A robot's pedestal is a square steel column between two horizontal plates. Two opposite walls have hand holes and are already designed. Yours are the other two, 400 pieces a year.

Measured from the column's centre and the floor:
- the foot plate's upper face is at 20 mm, the top plate's lower face at 490.5 mm;
- the neighbouring walls are 6 mm thick, with their inner faces at ±184 mm;
- your wall's outer face is at 190 mm, flush with those walls' ends.

All four edges are joined permanently to these neighbours. When the robot stops hard, the column takes a bending moment of 2.1 kN m, which puts one of your walls in tension and the other in compression. Nothing passes through this wall. The air outside carries solvent.

The two walls act as the flanges of a box beam. Their mid-planes lie 374 mm apart if the wall is 6 mm thick, so each carries 2.1 kN m / 0.374 m = 5.6 kN. Over 368 × 6 mm that is 2.5 MPa. A sheet this wide and thin could buckle before it yields, but at 6 mm that takes roughly 200 MPa, so the margin is ample. The thickness also suits welding to 6 mm neighbours.

The shape is a plain rectangle, 368 by 470.5 mm, laser-cut from S235. It has no opening, since access is through the other two walls, and leaving it whole keeps the column stiff in twist.

I don't chamfer the edges: all four disappear into welds and no hand meets them. The wall is painted with the finished weldment.

CAD program (CadQuery, mm):

```python
"""End wall, drawn lying flat: x runs across the wall from the column's centre, y is the height above the floor,
and z = 0 is the inner face, which stands 184 mm from the column's centre."""

import cadquery as cq

PEDESTAL_H = 510

COLUMN_HALF = 190
PLATE_T = 20
COLUMN_T = 6
TOP_T = PLATE_T - 0.5  # ground flat after welding
COLUMN_Z = (PLATE_T, PEDESTAL_H - TOP_T)


result = (
    cq.Workplane("XY", origin=(0, COLUMN_Z[0], 0))
    .box(2 * (COLUMN_HALF - COLUMN_T), COLUMN_Z[1] - COLUMN_Z[0], COLUMN_T, centered=(True, False, False))
)
```
